Children must not get at the two AAA cells in a toy's remote. This part closes the bay underneath. Datum: x from the nose, y 0 mid-width, depth below the remote's seam.

- Recess: floor at depth 13.2. Half width 5.1 at x 39.7, 12.3 from x 45.5 to 97, 4.6 at x 103.6.
- The remote rests on a flat that runs from depth 20.6 at x 43 to 17.1 at x 99.7. The outside continues it.
- Cells: up to 10.5 mm diameter, at y ±5.5, on a floor at depth 3.6, so lowest at 14.1. They must stay down on their contacts when the remote is shaken.
- The bay opens through the recess's floor from x 46.9 to 96.4, half width 11.1. Sheet contacts stand at its ends and reach depth 15.4: two at the front, backs at x 47.05, from y 0.7 to 10.3 on either side; one at the back, its back at x 96.25, right across to y ±10.3.
- Pilots at x 43.6 and 99.7, y 0, take screws with a 2.3 mm thread, a neck 1.6 mm wide for 6.2 mm under the head, and heads 4.4 x 1.9 mm.
- IEC 62115: opened only with a tool, and the screws stay with the door.
- 200,000 a year.

Keeping the screws with the door settles the two holes. Each is 1.9 mm wide through a floor 1.3 mm thick. The 2.3 mm thread forms its way through once, at assembly. After that the 1.6 mm neck turns freely in the hole, and a loosened screw cannot drop out.

The heads sit in wells 4.8 mm wide. At the shallow end they still finish about 0.6 mm below the resting face, so the remote does not rock on them.

The door is an ABS tray with 1.3 mm walls, about 7 mm deep at the front and under 4 mm at the back, to carry on the sloping flat. It has about 0.1 mm of play in its recess. Two cross ribs at x 58 and 82 stand 0.3 mm from the largest cells: they keep them down without pressing on them.

The bosses round the screws stand close to the contacts. Left fully round, the back one clears its contact by 0.01 mm and the front one clears its two by about 0.1 mm, no more than the door's play, so a boss can land on a contact's edge and hold the door open. Each boss therefore has a flat on the side of the cells, 3 mm from its screw's axis. That leaves 0.6 mm of wall round the well and gives about 0.4 mm of clearance.

Ribs, bosses and holes all draw in one direction, so a plain two-part mould makes it.

The model, in build123d:

```python
"""Cell door."""

import math
from functools import cache
from build123d import *

DRAFT = 1.0
FINE_DRAFT = 0.7
PILOT_D = 1.9
WELL_D = 4.8
REMOTE_REST = (43, 20.6)
REMOTE_TILT = 3.5
AAA_DEPTH = 9
DOOR, DOOR_SEAT, DOOR_SCREWS = [(39.8, 5), (45.5, 12.2), (97, 12.2), (103.5, 4.5)], 13.2, [(43.6, 0), (99.7, 0)]
X, Y, Z = Vector(1, 0, 0), Vector(0, 1, 0), Vector(0, 0, 1)


def upward(side=1):
    """The axes of a piece that parts on z = 0: a point is (x, y)."""
    return X, Y, Z * side


def spot(axes, at, height):
    return axes[0] * at[0] + axes[1] * at[1] + axes[2] * height


def slope(degrees):
    return math.tan(math.radians(degrees))


def rect(u0, u1, v0, v1):
    return [(u0, v0), (u1, v0), (u1, v1), (u0, v1)]


def both_sides(points):
    """An outline from its half on the side of +v."""
    return [*points, *((u, -v, *rest) for u, v, *rest in reversed(points) if v)]


def outline(axes, points, height, grow=0.0, radius=0.0):
    """A closed wire through points, grown all round, its corners rounded (by radius, or by a point's third number) as far as the sides allow."""
    flat = [Vector(p[0], p[1]) for p in points]
    turn = math.copysign(1, sum(a.cross(b).Z for a, b in zip(flat, flat[1:] + flat[:1])))
    corners = []
    for given, a, p, b in zip(points, flat[-1:] + flat[:-1], flat, flat[1:] + flat[:1]):
        u, v = (p - a).normalized(), (b - p).normalized()
        half, way = math.radians(u.get_angle(v)) / 2, math.copysign(1, u.cross(v).Z)
        tip = p + Vector(u.Y + v.Y, -u.X - v.X).normalized() * (turn * grow / math.cos(half))
        r = min(given[2] if len(given) > 2 else radius, 0.47 * min((p - a).length, (b - p).length) / math.tan(half))
        r = max(r + grow * turn * way, 0.2) if radius else 0
        crown = tip + (v - u).normalized() * (r / math.cos(half) - r)
        corners.append([spot(axes, tuple(q), height) for q in (tip - u * r * math.tan(half), crown, tip + v * r * math.tan(half))])
    edges = []
    for corner, after in zip(corners, corners[1:] + corners[:1]):
        edges += [Edge.make_three_point_arc(*corner)] if radius else []
        edges.append(Edge.make_line(corner[2], after[0]))
    return Wire(edges)


def block(axes, points, start, end, grow=0.0, radius=0.0, draft=DRAFT):
    """An outline drawn from one height to another, narrowing on its way by the draft (widening, if that is negative)."""
    if not draft:
        return Solid.extrude(Face(outline(axes, points, start, grow, radius)), axes[2] * (end - start))
    return Solid.make_loft([outline(axes, points, start, grow, radius), outline(axes, points, end, grow - abs(end - start) * slope(draft), radius)], ruled=True)


def post(axes, at, d, start, end, draft=DRAFT):
    """A round post of diameter d at its start, narrowing toward its end by the draft."""
    plane = Plane(spot(axes, at, start), x_dir=axes[0] * 0.6 + axes[1] * 0.8, z_dir=axes[2] * (end - start))
    if not draft:
        return Solid.make_cylinder(d / 2, abs(end - start), plane)
    return Solid.make_cone(d / 2, d / 2 - abs(end - start) * slope(draft), abs(end - start), plane)


def turning(axes, at, profile):
    """A profile of (radius, height), revolved about the height's axis through a point."""
    across = axes[0] * 0.6 + axes[1] * 0.8
    wire = Wire.make_polygon([spot(axes, at, h) + across * r for r, h in profile])
    return Solid.revolve(Face(wire), 360, Axis(spot(axes, at, 0), axes[2]))


def rib(axes, points, start, end=32):
    """A rib that stands from a wall, with its edge at start."""
    return block(axes, points, start, end, draft=-FINE_DRAFT)


def cut(*tools):
    """Takes tools away from the piece that is being built."""
    add(list(tools), mode=Mode.SUBTRACT)


def centred(width, height, at=(0, 0)):
    return rect(at[0] - width / 2, at[0] + width / 2, at[1] - height / 2, at[1] + height / 2)


DOWN = upward(-1)


def rest_plane(w=0.0):
    """The flat that the remote lies on."""
    return Plane((REMOTE_REST[0], 0, w - REMOTE_REST[1]), z_dir=(slope(REMOTE_TILT), 0, -1))


DOOR_FLOOR = DOOR_SEAT + 1.3  # under the screws' heads
BOSS_FLAT = 3  # from a screw's axis to the flat on its boss, which keeps clear of the cells' contacts


def door_hollow():
    room = block(DOWN, both_sides(DOOR), DOOR_SEAT, 25, -1.3, 2).split(rest_plane(1.4), Keep.BOTTOM)
    (front, _), (back, _) = DOOR_SCREWS
    between = block(DOWN, rect(front + BOSS_FLAT, back - BOSS_FLAT, -5, 5), DOOR_SEAT - 2, 26, draft=FINE_DRAFT)  # its ends cut the bosses' flats
    return room - [post(DOWN, at, WELL_D + 2, DOOR_SEAT - 1, 25, -FINE_DRAFT) - between for at in DOOR_SCREWS]


def door_holes():
    return [turning(DOWN, at, [(0, DOOR_SEAT), (PILOT_D / 2, DOOR_SEAT), (PILOT_D / 2, DOOR_FLOOR), (WELL_D / 2, DOOR_FLOOR), (WELL_D / 2 + 0.15, 25), (0, 25)]) for at in DOOR_SCREWS]


@cache
def make_cell_door():
    """Screwed shut, as a toy's must be. Each screw forms its way through it once, and then stays with it. Two ribs keep the cells down."""
    with BuildPart() as door:
        add(block(DOWN, both_sides(DOOR), DOOR_SEAT, 25, 0, 2).split(rest_plane(0.1), Keep.BOTTOM))
        cut(door_hollow() - [rib(DOWN, centred(1, 30, (x, 0)), AAA_DEPTH + 5.4) for x in (58, 82)], *door_holes())
    return door.part


result = make_cell_door()
```
